A camera on a crawler's cover is tilted by hand and then clamped, and this piece carries it in its bracket. The datum is the tilt axis, an M4 bolt. The bracket has two cheeks 18.1 mm apart, rounded to 6 mm radius about the axis and falling away at 45 degrees, and a floor 36 mm long that lies 6 mm below the axis. From level with that floor, the camera must tilt 28 degrees nose up and 12 degrees nose down, and stop there by itself. The camera is 29 mm wide and 32 mm long, with two M3 threads 5.5 mm deep, 9 mm before and behind the axis. With its lens it weighs 0.2 kg. It meets jolts and spray. Eight are needed a year.

The stops can be had for nothing if the foot's underside does the work. I profile it from the side in 6061 so that its heel lands on the bracket's floor at 28 degrees nose up and its toe at 12 degrees nose down. The foot is 28 mm long, which puts the heel 0.6 mm above the axis and the toe 3.1 mm below it.

It is 18 mm wide, 0.1 mm less than the gap, so the M4 bolt can pull the cheeks onto it and hold the camera by friction. The top is 7 mm above the axis and keeps the camera 1 mm clear of the cheeks at any tilt. The camera's screws go in from below, their heads sunk in 6 mm holes that leave 3.5 mm of metal. An M3 × 8 screw then reaches 4.5 mm into the 5.5 mm threads. The foot is anodised.

The part in OpenSCAD (millimetres):

```openscad
// Camera foot. The origin is on the tilt axis. Heel and toe meet the clevis's floor at the ends of the range.

$fn = 96;
eps = 0.01;

CLEAR_M3 = 3.4;
CORNER_Z = 680;
EAVES_Z = 732;
SHOULDER = 67;
FACET_PITCH = atan2(EAVES_Z - CORNER_Z, SHOULDER / sqrt(2));
CAMERA_RANGE = [20, 60];
CLEVIS_FLOOR = 3;
TILT_H = 9;
FOOT_L = 28;
FOOT_W = 18;
FOOT_TOP = 7;
FOOT_SCREWS = [-9, 9];
FOOT_SEAT = 3.5;
FOOT_SINK = 6;
TILT_HOLE = 4.1;

drop = TILT_H - CLEVIS_FLOOR;

function end_z(a) = (FOOT_L / 2 * sin(a) - drop) / cos(a);
heel = end_z(abs(CAMERA_RANGE[0] - FACET_PITCH));
toe = end_z(abs(CAMERA_RANGE[1] - FACET_PITCH));

module foot() {
    difference() {
        rotate([90, 0, 0])
            linear_extrude(FOOT_W, center = true)
                polygon([
                    [-FOOT_L / 2, heel],
                    [-1, 1 - drop],
                    [FOOT_L / 2, toe],
                    [FOOT_L / 2, FOOT_TOP],
                    [-FOOT_L / 2, FOOT_TOP]
                ]);

        rotate([90, 0, 0])
            cylinder(d = TILT_HOLE, h = FOOT_W + 2 * eps, center = true);

        for (x = FOOT_SCREWS) translate([x, 0, 0]) {
            cylinder(d = CLEAR_M3, h = FOOT_TOP + eps);
            translate([0, 0, FOOT_SEAT - FOOT_L])
                cylinder(d = FOOT_SINK, h = FOOT_L);
        }
    }
}

foot();
```
